Each of the six C19 outlets on a rack power unit needs a body that fits from the front into a 1.2 mm steel panel, 43.6 mm high, with a 29.9 x 37.5 mm cut-out; that makes 24,000 a year. It takes a C20 plug, whose recess is 29 x 21 mm and whose 6 x 2 mm blades lie, from the cut-out's centre, at (-4, -6.5), (-4, 6.5) and (4, 0), long side upright. Behind the panel's face, a cover 18.1 x 26.1 mm and 2 mm thick closes it at 27 mm; three contacts, each within 5.6 x 10.7 mm, stand on the cover at 25 mm and must be held down at 18.5 mm. Plugs pull with up to 60 N, poles need 4 mm of surface path between them, and the material must not feed a fire.

Flange, cup and boss are one moulding in PA6 V0, which is tough enough for snap arms and self-extinguishing. The boss is 28.2 x 20.2 mm at its root and enters the plug's recess; the groove round it takes the shroud.

Two arms, 16 mm wide and 1.2 thick, hold the frame behind the panel. Their barbs bend them 0.75 mm on the way in. Over 13.4 mm of arm that strains the root by 1.5 x 1.2 x 0.75 / 13.4² = 0.8%, which PA6 takes. A 60 N pull, off the arms' middle, loads each with about 11 MPa.

From the rear the core forms three separate chambers with 1.2 mm walls between them. Ribs inside reach back to 18.5 mm and hold the contacts down. The skirt ends in a rebate for an ultrasonic weld, with a pilot 0.5 mm deep that centres the cover first. Half a degree of draft lets deep walls release, and two slides form the arms.

The part in CadQuery (millimetres):

```python
"""Outlet frame. Flange, cup and boss in one moulding, loaded with its contacts from the rear; z = 0 is the panel's face."""

import cadquery as cq

FLANGE, FLANGE_T, FLANGE_R = (34.5, 43), 2, 1.5
BOSS, BOSS_R, BOSS_L = (20.2, 28.2), 3.5, 22.5  # at its root
GROOVE, GROOVE_R, MOUTH = (27, 35), 5, 0.7
POLE_PITCH, EARTH_OFF, BLADE_SLOT = 13, 8, (2.8, 6.6)
POLES = {"L": cq.Location((-EARTH_OFF / 2, -POLE_PITCH / 2, 0), (0, 0, 1), 180),
         "N": cq.Location((-EARTH_OFF / 2, POLE_PITCH / 2, 0), (0, 0, 1), 180),
         "E": cq.Location((EARTH_OFF / 2, 0, 0))}  # +x of each pole points away from the middle
DRAFT = 0.5
WALL, END_WALL, FLOOR_T = 1.2, 1, 1.4
OUTLET_L = BOSS_L - FLANGE_T
ARM_W, ARM_ROOT, ARM_TIP, SLIT, BARB, BARB_L = 16, 15, 1.6, 1.2, 1, 6  # snap arms
CHAMBER, CHAMBER_R, CHAMBER_OFF = (7.8, 11.8), 1.2, 0.5
CORING, CORING_Y, STOP_RIB, STOP_Y = (CHAMBER[0], 5), 9.6, (1.5, 3), 5
CONTACT_SEAT = 25  # behind the panel's face; the live leaves end over 5 behind the outlet's face
SKIRT, SKIRT_R, REBATE, REBATE_R = (21, 29), 3.3, (17.8, 25.8), 1.7
COVER_T, SHEAR, LEAD_IN = 2, 0.3, 0.5  # depth of the weld, its interference across, and the pilot ahead of it
SPIGOT_H = 2
COVER_Y = CONTACT_SEAT + SPIGOT_H
CONTACT_U = 6.5
TAB_X = 2.4  # middle of each side of the U, from the blade


def rounded(width, height, radius, z=0, at=((0, 0),)):
    """Rounded rectangles at height z, ready to extrude."""
    sketch = cq.Sketch().push(at).rect(width, height).reset().vertices().fillet(radius)
    return cq.Workplane("XY", origin=(0, 0, z)).placeSketch(sketch)


side, rear = GROOVE[0] / 2 + WALL, COVER_Y + COVER_T + LEAD_IN

frame = rounded(*FLANGE, FLANGE_R).extrude(FLANGE_T, taper=2)
cup = rounded(2 * side, GROOVE[1] + 2 * END_WALL, GROOVE_R + WALL).extrude(-OUTLET_L - FLOOR_T, taper=DRAFT)
groove = rounded(*GROOVE, GROOVE_R, z=FLANGE_T).extrude(-BOSS_L, taper=DRAFT)
frame = frame.union(cup).cut(groove)
frame = (
    frame.faces(">Z")
    .edges(cq.selectors.BoxSelector((-GROOVE[0] / 2 - 1, -GROOVE[1] / 2 - 1, FLANGE_T - 1),
                                    (GROOVE[0] / 2 + 1, GROOVE[1] / 2 + 1, FLANGE_T + 1)))
    .chamfer(MOUTH)
)

boss = rounded(*BOSS, BOSS_R, z=-OUTLET_L).extrude(BOSS_L, taper=DRAFT).faces(">Z").edges().fillet(0.5)
skirt = rounded(*SKIRT, SKIRT_R, z=-OUTLET_L - FLOOR_T).extrude(OUTLET_L + FLOOR_T - rear, taper=DRAFT)
frame = frame.union(boss).union(skirt)

# rebate into which the cover is welded
frame = frame.cut(rounded(*REBATE, REBATE_R, z=-COVER_Y).extrude(-COVER_T))
# pilot that centres the cover before the weld
pilot = rounded(REBATE[0] + 2 * SHEAR, REBATE[1] + 2 * SHEAR, REBATE_R + SHEAR, z=-rear).extrude(LEAD_IN)
frame = frame.cut(pilot)

# chambers of the contacts, and corings that even the walls
chambers = rounded(
    *CHAMBER, CHAMBER_R, z=-COVER_Y,
    at=[pole * cq.Location((CHAMBER_OFF, 0, 0)) for pole in POLES.values()],
).extrude(COVER_Y, taper=DRAFT)
corings = rounded(
    *CORING, 1.5, z=-COVER_Y,
    at=[POLES["E"] * cq.Location((CHAMBER_OFF, y, 0)) for y in (-CORING_Y, CORING_Y)],
).extrude(COVER_Y, taper=DRAFT)
frame = frame.cut(chambers).cut(corings)

# ribs that hold each contact down on the cover, by its U and its shoulder
ribs = (
    cq.Workplane("XY")
    .pushPoints([pole * cq.Location((x, y, 0)) for pole in POLES.values() for x, y in ((0, -STOP_Y), (TAB_X, STOP_Y))])
    .rect(*STOP_RIB)
    .extrude(CONTACT_U - CONTACT_SEAT, taper=DRAFT)
)
blade_slots = cq.Workplane("XY").pushPoints(list(POLES.values())).rect(*BLADE_SLOT).extrude(FLANGE_T)
frame = frame.union(ribs).cut(blade_slots)

# slits round the snap arms
slits = (
    cq.Workplane("YZ", origin=(side - 2 * WALL, 0, 0))
    .polyline([
        (-ARM_W / 2 - SLIT, 0),
        (-ARM_W / 2 - SLIT, -ARM_ROOT),
        (-ARM_W / 2, -ARM_ROOT),
        (-ARM_W / 2, -ARM_TIP),
        (ARM_W / 2, -ARM_TIP),
        (ARM_W / 2, -ARM_ROOT),
        (ARM_W / 2 + SLIT, -ARM_ROOT),
        (ARM_W / 2 + SLIT, 0),
    ])
    .close()
    .extrude(3 * WALL)
)
frame = frame.cut(slits).cut(slits.mirror("YZ"))

# barbs
barb = (
    cq.Workplane("XZ", origin=(side, 0, -ARM_TIP))
    .polyline([(-WALL / 2, 0), (-WALL / 2, -BARB_L), (-0.1, -BARB_L), (BARB, -0.5), (BARB, 0)])
    .close()
    .extrude(ARM_W / 2, both=True)
)
frame = frame.union(barb).union(barb.mirror("YZ"))

result = frame
```
